Two identical openings in the sides of a robot's wrist, one over a belt and one over cables, need closing against splashes. One design must fit both.

1. Datum: the flat aluminium face around the opening. Its rim follows two half circles 200 mm apart, from 55 to 64 mm radius.
2. M4 threads, measured from the middle along and across: 0 and ±59.5 mm, and ±138.2 and ±45.6 mm.
3. A 2 mm foam gasket lies between. It seals at 1.3 mm and must not be crushed further.
4. Parts inside stand up to 27 mm out of the face.
5. IP54, oil mist, occasional knocks. Fitters take it off often.
6. 800 a year.

At 800 a year a simple two-plate mould pays, and it gives a smooth shell that wipes clean. I use a black, oil-resistant PC/PBT blend with 2.8 mm walls, thickened to 3.5 mm under the screws.

The shell is 31 mm deep. With the gasket at 1.3 mm, its inside stands 29.5 mm above the face, 2.5 mm clear of the moving parts. The sides lean 12° and the top edge is rounded at 10 mm, so it leaves the mould easily and sheds knocks. Only a 2.2 mm land at the rim is upright.

Plastic under a screw creeps, and foam would let the screw pull on. Each of the six holes is therefore 6 mm, for a pressed-in steel bush that stands on the aluminium and stops the gasket at 1.3 mm. ABS, though cheaper, would not last there: the bush is 0.08 mm over its hole and keeps the plastic stretched by up to 1.3%, with only 0.8 to 1.5 mm of it left outside the hole, and oil cracks ABS that stays stretched. The PBT in the blend is what resists the oil. The blend must be dried before moulding, and the mould is cut for its shrinkage, which is greater than that of ABS. The screws sit in recesses that widen upward, so no slides are needed. The hole pattern is symmetrical, so one mould serves both sides.

The part in CadQuery (millimetres):

```python
"""Fork cover, moulded in an oil-resistant PC/PBT blend. z = 0 is the underside of its rim, which stands 1.3 mm above the aluminium face once fitted."""

import math
import cadquery as cq


def polar(radius, angle):
    return radius * math.cos(math.radians(angle)), radius * math.sin(math.radians(angle))


def pairs(*spots):
    """Each spot and its mirror image."""
    return [(side * u, v) for u, v in spots for side in (1, -1)]


LIMITER = {4: (6, 9), 5: (8, 11)}
COVER_WALL, COVER_FLANGE, COVER_LAND = 2.8, 3.5, 2.2

FORK_RADIUS = 64
FORK_LENGTH = 200
FORK_COVER_DEPTH = 31
FORK_COVER_SPOTS = [(0, 59.5), (0, -59.5), *pairs(*((FORK_LENGTH / 2 + u, v) for u, v in (polar(59.5, 50), polar(59.5, -50))))]


def outline(inset):
    width = 2 * (FORK_RADIUS - inset)
    return cq.Workplane("XY").slot2D(FORK_LENGTH + width, width)


def fork_cover_body(inset):
    return (
        outline(inset)
        .extrude(FORK_COVER_DEPTH - inset, taper=12)
        .faces(">Z")
        .edges()
        .fillet(10 - inset)
    )


def recesses(scallop, inset, floor):
    """A drafted recess for each screw."""
    cone = cq.Solid.makeCone(scallop / 2 + inset, scallop / 2 + inset + 4, 110)
    return (
        cq.Workplane("XY", origin=(0, 0, floor))
        .pushPoints(FORK_COVER_SPOTS)
        .eachpoint(lambda place: cone.moved(place), True)
    )


def scalloped(body, scallop):
    """A moulded cover's outside and its hollow, with an upright land at the rim and a drafted recess for each screw."""
    outside = body(0).cut(recesses(scallop, 0, COVER_FLANGE)).union(outline(0).extrude(COVER_LAND))
    hollow = body(COVER_WALL).cut(recesses(scallop, COVER_WALL, -2))
    return outside, hollow


def cover(outside, hollow):
    limiter_holes = (
        cq.Workplane("XY")
        .pushPoints(FORK_COVER_SPOTS)
        .circle(LIMITER[4][0] / 2)
        .extrude(COVER_FLANGE)
    )
    return outside.cut(hollow).cut(limiter_holes)


result = cover(*scalloped(fork_cover_body, 11))
```
